- Closed box behind a rover's side lamp; keeps rain off the light board.
- Datum: inner face of the shell's flank, at the lamp's centre; depth counts inward.
- Flank: 3 mm ABS with an opening of 181.6 by 39.6 mm.
- Lens: acrylic, 180 by 38 mm, corner radius 16 mm. It fills the opening flush with the outside, so its back is at depth 0, and needs support all round.
- Light board: 160 by 18 by 1.6 mm, 3.2 mm holes at ±76 mm on the long axis. Its back belongs at depth 6 mm.
- Lead: leaves the board's back 40 mm to the right of the lamp's centre and 4.5 mm below the long axis, seen from outside the rover.
- A frame tube is 28 mm behind the flank, and the lead must bend in between.
- 80 a year.

The box is bonded to the flank, so it is ABS as well, and at 80 a year it is printed, with no mould to pay for. The cavity is 170 by 28 mm and 14 mm deep, which leaves a 5 mm ledge all round under the lens. Lens and ledge glued together close the box.

A flange reaches 7 mm past the lens on every side, which gives about 6 mm of bond to the flank beyond the opening. Behind it the outside slopes in at 45° to the 2 mm wall. Printed on its back, the box therefore grows outward without support. It is 16 mm deep, leaving 12 mm to the frame tube for the lead.

Two 8 mm posts at ±76 mm end at depth 6 mm and carry the board, with 2.3 mm holes for tapping screws. The lead goes out straight behind its solder joint through a 7 mm hole, wide enough to be potted.

The model, in CadQuery:

```python
"""Lamp housing. A closed tub, bonded behind the flank: the bonded lens seals the board in, and the lead is potted in its way out"""

import cadquery as cq

BOTH = (-1, 1)
BOND_LAP = 7
LENS_L = 180
LENS_H = 38
LENS_R = 16
LEDGE = 5
LAMP_DEPTH, LAMP_ROOM, LAMP_SCREWS, LAMP_WAY = 6, 14, [(s * 76, 0) for s in BOTH], 7
LAMP_LEAD = (40, -4.5)  # right and up, seen from outside; the housing's own Y points down


def pad(width, height, radius, grow=0):
    """A rectangle with round corners, larger all round by grow."""
    return (
        cq.Sketch()
        .rect(width + 2 * grow, height + 2 * grow)
        .vertices()
        .fillet(radius + grow)
        .reset()
    )


size, flare = (LENS_L, LENS_H, LENS_R), BOND_LAP + LEDGE - 2

tub = cq.Workplane("XY").placeSketch(pad(*size, grow=2 - LEDGE)).extrude(LAMP_ROOM + 2)
flange = cq.Workplane("XY").placeSketch(pad(*size, grow=BOND_LAP)).extrude(1)
skirt = (
    cq.Workplane("XY", origin=(0, 0, 1))
    .placeSketch(
        pad(*size, grow=BOND_LAP),
        pad(*size, grow=BOND_LAP - flare).moved(cq.Location((0, 0, flare))),
    )
    .loft()
)
room = cq.Workplane("XY").placeSketch(pad(*size, grow=-LEDGE)).extrude(LAMP_ROOM)

screws = cq.Workplane("XY", origin=(0, 0, LAMP_DEPTH)).pushPoints(LAMP_SCREWS)
posts = screws.circle(4).extrude(LAMP_ROOM - LAMP_DEPTH)
pilots = (
    cq.Workplane("XY", origin=(0, 0, LAMP_DEPTH))
    .pushPoints(LAMP_SCREWS)
    .circle(1.15)
    .extrude(LAMP_ROOM + 0.6 - LAMP_DEPTH)
)
lead = (
    cq.Workplane("XY")
    .center(LAMP_LEAD[0], -LAMP_LEAD[1])
    .circle(LAMP_WAY / 2)
    .extrude(LAMP_ROOM + 3)
)

result = tub.union(flange).union(skirt).cut(room).union(posts).cut(pilots).cut(lead)
```
